Our nail clipper needs a file set into the flat underside of its nylon thumb lever. The lever is moulded round the file, which must hold itself in the plastic with no glue or further fixing.

Take the file's centre at the lever's surface as datum. There is room for 22 mm along the lever and 12.5 mm across, and you may go 1.5 mm deep into the plastic, which is only 3 mm thick at the tail end. The working face will stand 0.2 mm proud of the surface, and the mould has to shut on it without plastic reaching the teeth.

It files toenails after cutting, in damp bathrooms, and the user's thumb also presses on it with up to 100 N. Quantity: 200,000 a year.

Thin stainless 420 strip, 0.5 mm, can be blanked and then coined soft, with hardening and passivating afterwards. One press stroke forms the teeth and the anchoring.

The flat face is 20 × 8 mm. Both long edges turn down at 45° into 1 mm wings, which the nylon flows round and locks. Overall the file is 11.3 mm wide and reaches 1.24 mm below the lever's surface, so there is still plastic over the wings.

The teeth are 38 slanted vee cuts at 0.4 mm pitch, set 20° off square. Each is 0.15 mm deep, under a third of the strip, and 0.37 mm wide, which leaves narrow, sharp crests between them. The cuts stop about 0.5 mm short of the long sides and 0.7 mm short of the ends. That plain border is where the mould shuts.

The model, in FreeCAD:

```python
"""Nail file: origin in the middle of the flat strip's inner side, 0.3 mm below the lever's surface; X runs along the lever, +Z points out of the plastic."""

from math import cos, radians, sin
import FreeCAD as App
import Part
from FreeCAD import Vector

FILE_L, FILE_W, FILE_T = 20, 8, 0.5
WING_R, WING_ANGLE, WING_L = 0.8, 45, 1  # both long edges are turned into the plastic
CUT_W, CUT_H, CUT_PITCH, CUT_ANGLE, CUT_L, CUTS = 0.37, 0.15, 0.4, 20, 7.2, 38  # coined vees, which leave sharp, slanted teeth


def file_blank(wing=WING_L):
    """The file without its cuts: a flat face and two wings."""
    outer_r = WING_R + FILE_T
    x = -FILE_L / 2

    def bend_point(r, angle):
        a = radians(angle)
        return Vector(x, FILE_W / 2 + r * sin(a), -WING_R + r * cos(a))

    outer = [bend_point(outer_r, a) for a in (0, WING_ANGLE / 2, WING_ANGLE)]
    inner = [bend_point(WING_R, a) for a in (WING_ANGLE, WING_ANGLE / 2, 0)]
    along = Vector(0, wing * cos(radians(WING_ANGLE)), -wing * sin(radians(WING_ANGLE)))
    profile = Part.Wire([
        Part.Arc(*outer).toShape(),
        Part.makePolygon([outer[2], outer[2] + along, inner[0] + along, inner[0]]),
        Part.Arc(*inner).toShape(),
        Part.makePolygon([inner[2], Vector(x, 0, 0), Vector(x, 0, FILE_T), outer[0]]),
    ])
    half = Part.Face(profile).extrude(Vector(FILE_L, 0, 0))
    return half.fuse(half.mirror(Vector(0, 0, 0), Vector(0, 1, 0))).removeSplitter()


# one vee with 45 degree flanks, narrowing along +Y until it is turned to point down
vee = Part.makeWedge(
    -CUT_L / 2, 0, -CUT_W / 2, -CUT_W / 2 + CUT_H, -CUT_L / 2 + CUT_H,
    CUT_L / 2, CUT_H, CUT_W / 2, CUT_W / 2 - CUT_H, CUT_L / 2 - CUT_H,
)
turn = App.Rotation(90 - CUT_ANGLE, 0, -90)  # yaw, pitch, roll
step = CUT_PITCH / cos(radians(CUT_ANGLE))
teeth = []
for i in range(CUTS):
    cut = vee.copy()
    cut.Placement = App.Placement(Vector((i - (CUTS - 1) / 2) * step, 0, FILE_T), turn)
    teeth.append(cut)

result = file_blank().cut(teeth)
Part.show(result)
```
